The plastic cover round a robot's base has no screws at its nose. Two tongues on its inside slide into fixed lugs instead. Design the lug.

- It hangs from the underside of a 4 mm aluminium floor plate, which is part of a welded frame.
- The tongue is 16 mm wide and 8 mm high, and comes in level from the front. Its centre is 15 mm below the plate.
- The tongue is 23 mm long, tapered over its last 4 mm. It starts at the cover's wall, 12.5 mm ahead of the lug's front face.
- Sensors look through holes in the cover, so the tongue may move by no more than 0.5 mm up or down.
- Each lug carries part of a half-kilogram cover, and knocks of about 25 N.
- 400 are needed a year.

The lug is a flat plate with one slot, laser-cut from 4 mm 5052-H32 like the floor plate and welded under it. It needs no bend and no machining.

The slot is 17 x 8.6 mm. That leaves the tongue 0.3 mm above and below, inside the 0.5 mm allowed, and 0.5 mm at each side. The tongue's full section reaches 6.5 mm past the lug's front face, so its taper lies wholly behind the plate and doesn't add to the play.

At 27 mm wide and 26 mm high, the plate keeps 5 mm beside the slot and 6.7 mm below it. A knock of 25 N in the middle of that lower web gives 25 × 17 / 4 = 106 N mm, or about 4 MPa. The lower corners are rounded to 4 mm.

The part in FreeCAD (millimetres):

```python
"""Band lug."""

import FreeCAD as App
import Part
from FreeCAD import Vector

CAB_Z0 = 387
BAND_SCREW_Z = 368
TONGUE_SLOT = (17, 8.6)
LUG_W = 27
LUG_H = 26
FLOOR_T = 4
FLOOR_Z = CAB_Z0 - FLOOR_T


def block(x0, x1, y0, y1, z0, z1):
    return Part.makeBox(x1 - x0, y1 - y0, z1 - z0, Vector(x0, y0, z0))


def tongue_slot(sheet, x, z, t):
    """Cuts the slot for a cover's tongue through a sheet that lies from y = 0 to t."""
    return sheet.cut(
        block(x - TONGUE_SLOT[0] / 2, x + TONGUE_SLOT[0] / 2, 0, t, z - TONGUE_SLOT[1] / 2, z + TONGUE_SLOT[1] / 2)
    )


lug = block(-LUG_W / 2, LUG_W / 2, 0, FLOOR_T, -LUG_H, 0)
corners = [
    e for e in lug.Edges
    if abs(e.CenterOfMass.z + LUG_H) < 1e-4 and abs(abs(e.CenterOfMass.x) - LUG_W / 2) < 1e-4
]
lug = lug.makeFillet(4, corners)
lug = tongue_slot(lug, 0, BAND_SCREW_Z - FLOOR_Z, FLOOR_T)

result = lug
Part.show(result)
```
